- End segment of a robotic finger, shaped like a human fingertip.
- Datum: the finger's last joint, axis X; Z to the tip, Y to the palm. Sizes in mm.
- It is carried by a metal tongue, 9.4 wide, from y = −4.3 to 7.6 near the joint, narrowing to −2 to 4 at its end, z = 19. A tab 4 wide stands behind it to y = −6.2, up to z = 8.
- A 3 pin crosses the tongue at y = 4.8, z = 5.8. Its 5 wide heads bear 7.8 to each side of the middle.
- The previous segment's end, 15.6 wide and of radius 4.6 about the joint, must clear from 9° to 100° of bend. A link 5.2 wide reaches the pin from below, and from the palm's side when the joint is bent.
- A soft pad, 1.6 thick, covers the palm side above about z = 22.
- Fingers are 20 apart.
- Load: 78 N toward the back at y = 12.5, z = 35.
- Greasy hands, indoors. 1,200 a year.

With 1,200 alike each year and a sculpted outside, a mould pays. PA6 with 30 % glass is stiff and strong for a plastic, and stands up to grease.

The mould's halves part on the finger's middle plane. One slide draws the socket and the core beyond it toward the joint, so the socket's walls have 0.012 mm of draft per mm. The socket is 10 mm wide at the joint and closes to just over the tongue's 9.4 mm at its end. That leaves a thin gap for adhesive, and the cross pin locks the bond.

Outside, the tip is 16.6 mm wide and ends at z = 43. Flat seats let the pin's heads bear 7.8 mm from the middle. The mouth is cut back round the joint with a radius of 4.95 mm, to clear the previous segment.

A bed 1.6 mm deep takes the pad and hides the gate. The flow meets again behind the core and leaves weld lines, so the bending load needs a test.

CAD program (FreeCAD, mm):

```python
"""Fingertip."""

import math
import FreeCAD as App
import Part
from FreeCAD import Vector

LINK_W = 15.6
YOKE_PIN = (4.8, 5.8)
FORK_R = 4.6
KNUCKLE_W = 9.4
KNUCKLE_R = 4.3
SPRING_GAP = 5.7
TAB_W = 4
TONGUE_END = 19
LINK_FRONT = 7.6
PIN_D = 3
HEAD_D = 5
FINGERTIP_ROWS = [  # z, half width, y from, y to, fullness
    (3, 8.2, -5.7, 8.6, 3.8), (10, 8.3, -5.9, 9, 3.3), (20, 8, -5, 9.4, 2.7), (28, 7.5, -2.4, 11.4, 2.4),
    (36, 6.7, 1, 12.8, 2.2), (40, 5.2, 3.2, 12.2, 2.1), (42.3, 3, 5.3, 10.7, 2), (43, 1, 7.1, 8.9, 2),
]
FINGERTIP_CORE = [(0, 3.9, -2.6, 7.3, 2.4), (21, 3.6, -2, 7.05, 2.4), (33, 3.2, 2, 6.9, 2), (39, 2.2, 4.6, 6.8, 1)]  # z, half width, y from, y to, round
SOCKET_DRAFT = 0.012  # a side, for each mm of depth
FINGER_PAD_T, FINGER_PAD_LINE = 1.6, [(16, 20), (3.6, 23), (9.6, 47)]
SEAM_GAP = 0.2
X = Vector(1, 0, 0)
Y = Vector(0, 1, 0)


def polar(r, angle):
    return r * math.cos(math.radians(angle)), r * math.sin(math.radians(angle))


def outline(plane, *corners):
    """A polygon on the plane; a third number rounds that corner."""
    points = [Vector(c[0], c[1], 0) for c in corners]
    bends = []
    for i, c in enumerate(corners):
        p = points[i]
        if len(c) > 2:
            r = c[2]
            u = (points[i - 1] - p).normalize()
            v = (points[(i + 1) % len(points)] - p).normalize()
            half = u.getAngle(v) / 2
            reach = r / math.tan(half)
            middle = p + (u + v).normalize() * (r / math.sin(half) - r)
            bends.append([p + u * reach, middle, p + v * reach])
        else:
            bends.append([p])
    edges = []
    for bend, following in zip(bends, bends[1:] + bends[:1]):
        if len(bend) == 3:
            edges.append(Part.Arc(*bend).toShape())
        edges.append(Part.LineSegment(bend[-1], following[0]).toShape())
    face = Part.Face(Part.Wire(edges))
    face.Placement = plane
    return face


def pane(plane, u0, u1, v0, v1, r):
    """A rectangle on the plane, with corners of radius r."""
    return outline(plane, (u0, v0, r), (u1, v0, r), (u1, v1, r), (u0, v1, r))


def upright(x):
    """The plane at x, with y and z as its axes."""
    return App.Placement(Vector(x, 0, 0), App.Rotation(Vector(1, 1, 1), 120))


def level(y):
    """The plane at y, with x and z as its axes."""
    return App.Placement(Vector(0, y, 0), App.Rotation(X, 90))


def post(at, along, d, length):
    return Part.makeCylinder(d / 2, length, Vector(*at), along)


def running(steps):
    """The distance run at the start and after each step."""
    run = [0]
    for step in steps:
        run.append(run[-1] + step)
    return run


def passed(run, s):
    """How many of the distances lie at or before s."""
    return sum(1 for r in run if r <= s)


def eased(rows, count):
    """Rows at even steps, on curves that pass through the given ones and never overshoot them."""
    steps = [math.hypot(b[0] - a[0], max(abs(v - u) for u, v in zip(a[1:4], b[1:4]))) for a, b in zip(rows, rows[1:])]
    rates = [[(v - u) / h for u, v in zip(a, b)] for a, b, h in zip(rows, rows[1:], steps)]
    slopes = [rates[0], *([2 * p * q / (p + q) if p * q > 0 else 0 for p, q in zip(a, b)] for a, b in zip(rates, rates[1:])), rates[-1]]
    run, out = running(steps), []
    for i in range(count):
        s = i * run[-1] / (count - 1)
        k = min(passed(run, s), len(steps)) - 1
        t, h = (s - run[k]) / steps[k], steps[k]
        out.append([(1 + 2 * t) * (1 - t) ** 2 * a + t * (1 - t) ** 2 * h * p + t * t * (3 - 2 * t) * b + t * t * (t - 1) * h * q
                    for a, b, p, q in zip(rows[k], rows[k + 1], slopes[k], slopes[k + 1])])
    return out


def spaced(points, count):
    """count points at even steps along a line of points, without its last."""
    run = running([(b - a).Length for a, b in zip(points, points[1:])])
    out = []
    for k in range(count):
        s = run[-1] * k / count
        i = passed(run, s) - 1
        out.append(points[i] + (points[i + 1] - points[i]) * ((s - run[i]) / (run[i + 1] - run[i])))
    return out


def oval(z, x0, x1, y0, y1, cx, cy, n, count):
    """A level outline from -x by way of -y, count points to each half. Power 2 is an ellipse, 4 is full."""
    fine = []
    for k in range(241):
        c, s = polar(1, 180 + 1.5 * k)
        r = (abs(c) ** n + abs(s) ** n) ** (-1 / n)
        fine.append(Vector(cx + r * c * (x1 - cx if c > 0 else cx - x0), cy + r * s * (y1 - cy if s > 0 else cy - y0), z))
    return spaced(fine[:121], count) + spaced(fine[120:], count)


def skin(rings, start=0):
    """The solid lofted through level rings of points."""
    wires = []
    for ring in rings:
        curve = Part.BSplineCurve()
        curve.interpolate(Points=ring[start:] + ring[:start], PeriodicFlag=True, Parameters=[float(k) for k in range(len(ring) + 1)])
        wires.append(Part.Wire([curve.toShape()]))
    return Part.makeLoft(wires, True, False, False, 8)


def shrunk(rows, wall, signs):
    """Rows of a body with round ends, a wall smaller all round; signs says which way each column moves."""
    first, last = rows[0][0], rows[-1][0]
    ends = lambda z: max(0, 1 - (z - first) / 10) ** 2 - max(0, 1 - (last - z) / 10) ** 2
    return [(z + wall * ends(z), *(v + s * wall * math.sqrt(1 - 0.95 * ends(z) ** 2) for v, s in zip(rest, signs))) for z, *rest in rows]


def fingertip_body(wall=0.0):
    rows = eased(shrunk(FINGERTIP_ROWS, wall, (-1, 1, -1, 0)), 22)
    return skin([oval(z, -w, w, y0, y1, 0, (y0 + y1) / 2, n, 12) for z, w, y0, y1, n in rows], start=5)


def finger_pad_zone():
    return outline(upright(-30), *FINGER_PAD_LINE, (40, FINGER_PAD_LINE[-1][1]), (40, FINGER_PAD_LINE[0][1])).extrude(X * 60)


def fingertip_blank():
    """The outside, with the pad's bed, the pin's hole and the seats of its heads."""
    (y, z), r = YOKE_PIN, HEAD_D / 2 + 0.25
    blank = fingertip_body()
    blank = blank.cut(finger_pad_zone().cut(fingertip_body(FINGER_PAD_T)))
    blank = blank.cut(post((-10, y, z), X, PIN_D + 0.4, 20))
    for side in (-1, 1):
        seat = pane(upright(side * LINK_W / 2), y - r, y + r, -r, z + r, r - 0.2)
        blank = blank.cut(seat.extrude(X * (2 * side)))
    return blank


def fingertip_room():
    """The drafted socket for the tongue, the core beyond it, and the room for the previous segment's end, the tab and the link to the pin."""
    back, front, end, waist = -KNUCKLE_R - SEAM_GAP, LINK_FRONT + SEAM_GAP, TONGUE_END + SEAM_GAP, 10.5
    wedge = lambda y, half, top: outline(level(y), (-half, 0), (half, 0), (half - top * SOCKET_DRAFT, top), (top * SOCKET_DRAFT - half, top))
    side = [(back, 0), (front, 0), (front - waist * SOCKET_DRAFT, waist), (4 + SEAM_GAP, end), (-2 - SEAM_GAP, end), (back + waist * SOCKET_DRAFT, waist)]
    socket = outline(upright(-10), *side).extrude(X * 20)
    socket = socket.common(wedge(-10, KNUCKLE_W / 2 + 0.3, end + 1).extrude(Y * 20))
    core = Part.makeLoft([pane(App.Placement(Vector(0, 0, z), App.Rotation()), -half, half, *rest).OuterWire
                          for z, half, *rest in FINGERTIP_CORE], True, True)
    tab = wedge(0, TAB_W / 2 + 0.3, 8).extrude(Y * -12)
    link = wedge(0, SPRING_GAP / 2 + 0.3, 8.4).extrude(Y * 12)
    below = outline(upright(-10), (-12, -10), (12, -10), (12, 7.5), (5.1, 3.1), (-12, 3.1)).extrude(X * 20)
    knuckle = post((-10, 0, 0), X, 2 * FORK_R + 0.7, 20)
    return socket.multiFuse([core, tab, link, below, knuckle]).removeSplitter()


tip = fingertip_blank().cut(fingertip_room())

result = tip
Part.show(result)
```
